- Carries signal, or 1 A, from a pad on top of a plug-in card to a circuit board. 19 per connector: 9,500,000 a year.
- Mm; y rearward, z up, the board's surface at z -0.05.
- Card: nominally centred at z 3.7, 0.9 to 1.0 thick, loose between z 3.13 and 4.27; touched at y -3.3 with 0.3 to 0.7 N. It enters toward +y.
- Like contacts sit at 0.6 pitch, at least 0.15 apart. An opposing row lies mirrored below the card's middle; the same gap applies.
- Housing: a 0.3 wide channel ahead of y -0.8, its roof at z 4.9 but open upward from y -4.7 to -3.7. A bar closes it ahead of y -4.7, down to z 4.27.
- Resin carrier: grips from y 1.8 to 6.7, between z 2.05 and 5.5.
- Solder pad: centred at y 7.1.
- Fast pairs need 100 ohm, in resin and in air.

The front is a cantilever 5.1 mm long from the resin to the card. The crown stands 0.1 mm above the card's middle, so a 1.0 mm card lifts it 0.4 mm, or 0.47 mm off centre.

Phosphor bronze strip 0.28 mm thick, stamped, formed and gold-plated, suits the quantity. The beam is 0.2 mm wide in the channel and widens to 0.4 mm at the resin. That gives about 0.53 N on a centred 1.0 mm card, and at most about 610 MPa against a proof stress of 750. A 0.9 mm card lying low lifts it only 0.23 mm, and sets the thickness: 0.25 mm strip would give that card 0.22 N, a miss by 0.08 N. Stiffness grows with the cube, 1.4 times from 0.25 to 0.28 mm, so that card gets just over 0.30 N and the highest 1.0 mm card 0.62 N. The carrier's designer is asked to have its mould close round 0.28 mm strip. The 0.4 mm root leaves 0.2 mm to the next contact.

The tip turns up at 35° and ends behind the bar, above its lower edge, so the card meets a slope and never an end.

Inside the resin the strip narrows to 0.2 mm, and below it widens to 0.35 mm, to keep a pair's impedance nearer 100 ohm. The leg turns back into a flat foot ending at y = 7.5.

The model, in CadQuery:

```python
"""Upper contact."""

from math import cos, radians, sin, tan
import cadquery as cq

SLOT_Z = 3.7
BLOCK_H = 7.0
NOSE_L = 6.0
COMB_END = -0.8
FLOOR_Z = 2.05
STRIP_T, BEND_R, BEAM_W = 0.28, 0.75, 0.4  # thinner strip would press too lightly on a thin card that lies low
TIP_W, TAIL_W = 0.2, 0.35  # a tip has 0.05 a side in its channel, which takes ground connector tooling
CROWN_Y, CROWN_GAP, TIP_L, TIP_ANGLE = -3.3, 0.2, 1.15, 35
LOWER_TOE_Y = 1.0
SOLE = 0.05  # the feet stand this far below the mouldings, so that all reach their pads
LOWER_LEG_Y, UPPER_LEG_Y, UPPER_TOE_Y = 3.2, 5.75, 7.5
BEAM_ANGLE, ROW_GAP = 16, 1.5
WAIST_W, TAPER_L = 0.2, 0.5  # inside the carrier
ROOT_Y = 1.8
WIDTHS = [(TIP_W, COMB_END), (BEAM_W, ROOT_Y), (WAIST_W, ROOT_Y + TAPER_L)]


def slab(width, y0, y1, z0, z1):
    """A box that is centred across the connector."""
    return cq.Workplane("XY", origin=(0, y0, z0)).box(width, y1 - y0, z1 - z0, centered=(True, False, False))


def contact_path(side):
    """The corners (y, z) of a contact's middle line: toe, heel, knee, beam, crown, tip. side: 1 in the upper row, -1 in the lower."""
    leg, toe = (UPPER_LEG_Y, UPPER_TOE_Y) if side > 0 else (LOWER_LEG_Y, LOWER_TOE_Y)
    beam, tip, radius = radians(BEAM_ANGLE), radians(TIP_ANGLE), BEND_R + STRIP_T / 2
    reach = radius / cos((tip + beam) / 2)
    crown_y = CROWN_Y - reach * sin((tip - beam) / 2)
    crown_h = (CROWN_GAP + STRIP_T) / 2 + radius - reach * cos((tip - beam) / 2)
    run_h = ROW_GAP / 2
    spring = [(leg, run_h), (crown_y + (run_h - crown_h) / tan(beam), run_h), (crown_y, crown_h), (crown_y - TIP_L * cos(tip), crown_h + TIP_L * sin(tip))]
    return [(toe, STRIP_T / 2 - SOLE), (leg, STRIP_T / 2 - SOLE), *((y, SLOT_Z + side * h) for y, h in spring)]


def strip_outline(path):
    """The closed outline of a bent strip, along one side of its middle line and back along the other."""
    outline = cq.Workplane("YZ").moveTo(*path[0])
    for line in (path, path[::-1]):
        corners = [cq.Vector(y, z) for y, z in line]
        ways = [(b - a).normalized() for a, b in zip(corners, corners[1:])]
        shifts = [cq.Vector(-way.y, way.x) * (STRIP_T / 2) for way in ways]
        start, end = corners[0] + shifts[0], corners[-1] + shifts[-1]
        outline = outline.lineTo(start.x, start.y)
        for i, corner in enumerate(corners[1:-1]):
            setback = (BEND_R + STRIP_T / 2) * tan(ways[i].getAngle(ways[i + 1]) / 2)
            bend_start = corner - ways[i] * setback + shifts[i]
            bend_end = corner + ways[i + 1] * setback + shifts[i + 1]
            outline = outline.lineTo(bend_start.x, bend_start.y)
            outline = outline.tangentArcPoint((bend_end.x, bend_end.y), relative=False)
        outline = outline.lineTo(end.x, end.y)
    return outline.close()


side = 1

# Narrow where resin lies beside it, in the comb and the carrier, and wide in air, for a pair's impedance; the beam's taper evens its stress
edge = [(TIP_W, -NOSE_L), *WIDTHS, (WAIST_W, UPPER_TOE_Y)]
envelope = (
    cq.Workplane("XY", origin=(0, 0, FLOOR_Z))
    .polyline([(w / 2, y) for w, y in edge] + [(-w / 2, y) for w, y in reversed(edge)])
    .close()
    .extrude(BLOCK_H)
    .union(slab(TAIL_W, 0, UPPER_TOE_Y, -SOLE, FLOOR_Z))
)

contact = strip_outline(contact_path(side)).extrude(BEAM_W, both=True).intersect(envelope)

result = contact
```
